Control base for a benchtop muffle furnace, 3,600 a year. It houses the electrics and carries everything above. Datum: top face, centreline, front of the heated case; x right, y back, z up.

- Case: 490 wide, y 0–510. A 35 kg chamber stands on 18 mm bearers at y 85 and 345, screwed at x ±190.
- Front, y −75: controller 92 × 92 (x 49, z −63), rocker 28.5 × 22 (140, −92), lamp 22 (140, −44).
- Rear, y 510: 120 mm fan (−145, −68), contactor (70, −68), M25 gland (200, −103), fuses M22 (165, −40) and M12 (210, −40), M4 earth stud (145, −110).
- Deck: relay sink (x −145, y 410), cut-out (68, 245), door switch (−196, 28), wires (0, 462) and (−45, 462), 8 mm bush (−234, −31) under the 8 kg door.
- Feet and removable floor: z −135. The floor's six side screws (x ±217) go into separate angles, spot-welded inside the side walls.

The fan's 80 m³/h must sweep the chamber from front to back.

The base is a box, an air duct and a control panel at once. One 1.5 mm sheet of DC01 steel, laser-cut and folded, gives the deck and all four walls, so the fan's air finds only small gaps at the corners to leak through. Powder coating follows once the frame is welded on.

- **Deck slots:** 18 slots of 78 × 8 mm open 110 cm², so the air rises at 0.0222 / 0.0110 = 2.0 m/s. They all lie between y 42 and 186, near the front, which makes the air travel along the chamber. No row cuts the strips of deck under the bearers.
- **Fan grille:** the slots are 4 mm wide, too narrow for a finger.
- **Bottom edge:** 36 mm lips at front and rear stiffen these edges and give the floor something to screw to.
- **Door pivot:** the 8 mm seat is reamed, because the bush pressed into it sets where the door turns.

The part in build123d (millimetres):

```python
"""Base. Origin on the deck, under the middle of the shell's face."""

from build123d import *

WIDTH = 490
DEPTH = 510
DECK = 165
FOOT_H = 30
APRON = 75
SHEET = 1.5
RELIEF, SEAM = 0.5, 0.2  # at the corners of folded trays
FLANGE = 36
BASE_D, BASE_Y, BASE_H = DEPTH + APRON, (DEPTH - APRON) / 2, DECK - FOOT_H
PILOT = 3.2
CLEAR = 5
STUD_D = 4
BOTTOM_SCREWS = [(x, y) for x in (-217, 217) for y in (-190, 0, 190)] + [(0, -264.5), (0, 264.5)]
VENT_W, VENT_PITCH, DECK_VENT_W, DECK_VENTS = 4, 7, 8, (46, 60, 140, 154, 168, 182)
BEARERS = (85, 345)
BEARER_SCREW = 190
CASING_SCREWS = [(i * BEARER_SCREW, y) for y in BEARERS for i in (-1, 1)]
SLOT_L = 78
SLOT_PITCH = 142
HINGE_X = -234
HINGE_Y = -31
BUSH_D = 8
ARM_ANGLE = 45
PIVOT = Location((HINGE_X, HINGE_Y, DECK), ARM_ANGLE)
CONTROL_X = 49
CONTROL_Z = 102
CONTROL_CUT = 92
SWITCH_X = 140
SWITCH_Z = 73
SWITCH_CUT = (28.5, 22)
LAMP_Z, LAMP_D = 121, 22  # hole 22.3 to IEC 60947-5-1
GEAR_Z = 97
CONTACTOR_X = 70
CONTACTOR_EAR = 30
FAN_X = -145
FAN_PITCH = 105
SINK_Y = 410
SINK_EAR = 41
CUTOUT_X, CUTOUT_Y, CUTOUT_EAR = 68, 245, 30
TRIP_Y = 15
TRIP_SLOTS = (62, 76)
GLAND, FUSE, CONTROL_FUSE = (200, 62, 25), (165, 125, 22), (210, 125, 12)  # x, z, thread
EARTH = (145, 55)
WALL_STUDS = [(CONTACTOR_X, GEAR_Z + i * CONTACTOR_EAR) for i in (-1, 1)]
UNIT_STUDS = ([(FAN_X + i * SINK_EAR, SINK_Y) for i in (-1, 1)] + [(CUTOUT_X, CUTOUT_Y + i * CUTOUT_EAR) for i in (-1, 1)]
              + [tuple((PIVOT * Pos(x, TRIP_Y)).position)[:2] for x in TRIP_SLOTS])
FAN_SCREWS = [(FAN_X + i * FAN_PITCH / 2, GEAR_Z + j * FAN_PITCH / 2) for i in (-1, 1) for j in (-1, 1)]
GROMMETS, GROMMET_HOLE = [(0, 462), (-45, 462)], 16
TIES = ([Location((x, y)) for x in (125, -20) for y in (110, 220, 330)]
        + [Location(place, 90) for place in ((30, 385), (-65, 385), (30, 25), (-110, 25), (-130, 325))])


def front(x, y, z):
    """A place whose z points at the user."""
    return Location((x, y, z), (90, 0, 0))


def under(x, y, z):
    """A place whose z points down."""
    return Location((x, y, z), (180, 0, 0))


def rod(d, start, end, mode=Mode.ADD):
    """A round feature along z."""
    with Locations((0, 0, (start + end) / 2)):
        Cylinder(d / 2, abs(end - start), mode=mode)


def holes(places, d, reach=4 * SHEET):
    """Holes through the wall at each place."""
    with Locations(*places):
        rod(d, -reach, reach, Mode.SUBTRACT)


def folded(plane, corners, length, t=SHEET):
    """Sheet folded through the corners of its middle line; the inside radius is one thickness."""
    points = [Vector(corner) for corner in corners]
    lefts = [Vector(a.Y - b.Y, b.X - a.X).normalized() for a, b in zip(points, points[1:])]
    turns = [(p, (a + b) * (t / 2 / (1 + a.dot(b))), a.cross(b).Z > 0) for p, a, b in zip(points, lefts[:1] + lefts, lefts + lefts[-1:])]
    with BuildPart() as sheet:
        with BuildSketch(plane) as section:
            Polygon(*[p - half for p, half, _ in turns], *[p + half for p, half, _ in turns[::-1]], align=None)
            for p, half, left in turns[1:-1]:
                for corner, radius in zip((p + half, p - half), (t, 2 * t) if left else (2 * t, t)):
                    fillet(section.vertices().sort_by_distance(corner)[0], radius)
        extrude(amount=length / 2, both=True)
    return sheet.part


def tray(w, d, h, lips=0):
    """A folded tray on z = 0 with closed corners; the two walls along x may have lips turned inward."""
    relief, mid = 2 * SHEET + RELIEF, SHEET / 2
    with BuildPart() as pan:
        for plane, span, length, short, lip in ((Plane.XZ, w, d, SHEET + SEAM, 0), (Plane.YZ, d, w, 0, lips)):
            side = [(span / 2 - mid, mid)] + ([(span / 2 - mid, h - mid), (span / 2 - lip, h - mid)] if lip else [(span / 2 - mid, h)])
            add(folded(plane, [(-x, z) for x, z in side[::-1]] + side, length - 2 * relief))
            with BuildSketch(plane), Locations((0, relief)), GridLocations(span - SHEET, 0, 2, 1):
                Rectangle(SHEET, h - relief * (2 if lips else 1), align=(Align.CENTER, Align.MIN))
            extrude(amount=length / 2 - short, both=True)
    return pan.part


with BuildPart() as base:
    add(under(0, BASE_Y, 0) * tray(WIDTH, BASE_D, BASE_H, FLANGE))
    with BuildSketch(Plane(front(0, -APRON, -DECK))):
        with Locations((CONTROL_X, CONTROL_Z)):
            Rectangle(CONTROL_CUT, CONTROL_CUT)
        with Locations((SWITCH_X, SWITCH_Z)):
            Rectangle(*SWITCH_CUT)
        with Locations((SWITCH_X, LAMP_Z)):
            Circle((LAMP_D + 0.3) / 2)
    extrude(amount=-SHEET, mode=Mode.SUBTRACT)
    with BuildSketch(Plane(front(FAN_X, DEPTH, GEAR_Z - DECK))), GridLocations(0, VENT_PITCH, 1, 15):
        SlotOverall(96, VENT_W)  # fan grille
    extrude(amount=SHEET, mode=Mode.SUBTRACT)
    with BuildSketch(), Locations(*[(0, y) for y in DECK_VENTS]), GridLocations(SLOT_PITCH, 0, 3, 1):
        SlotOverall(SLOT_L, DECK_VENT_W)  # air to the inner casing
    extrude(amount=-SHEET, mode=Mode.SUBTRACT)
    for x, z, d in (GLAND, FUSE, CONTROL_FUSE):
        holes([front(x, DEPTH, z - DECK)], d + 0.3)
    holes([front(x, DEPTH, z - DECK) for x, z in WALL_STUDS + [EARTH]] + TIES + UNIT_STUDS, STUD_D)
    holes([front(x, DEPTH, z - DECK) for x, z in FAN_SCREWS] + CASING_SCREWS, CLEAR)
    holes(GROMMETS, GROMMET_HOLE)
    holes([(HINGE_X, HINGE_Y)], BUSH_D)
    holes([(x, BASE_Y + y, -BASE_H) for x, y in BOTTOM_SCREWS], PILOT)

result = base.part
```
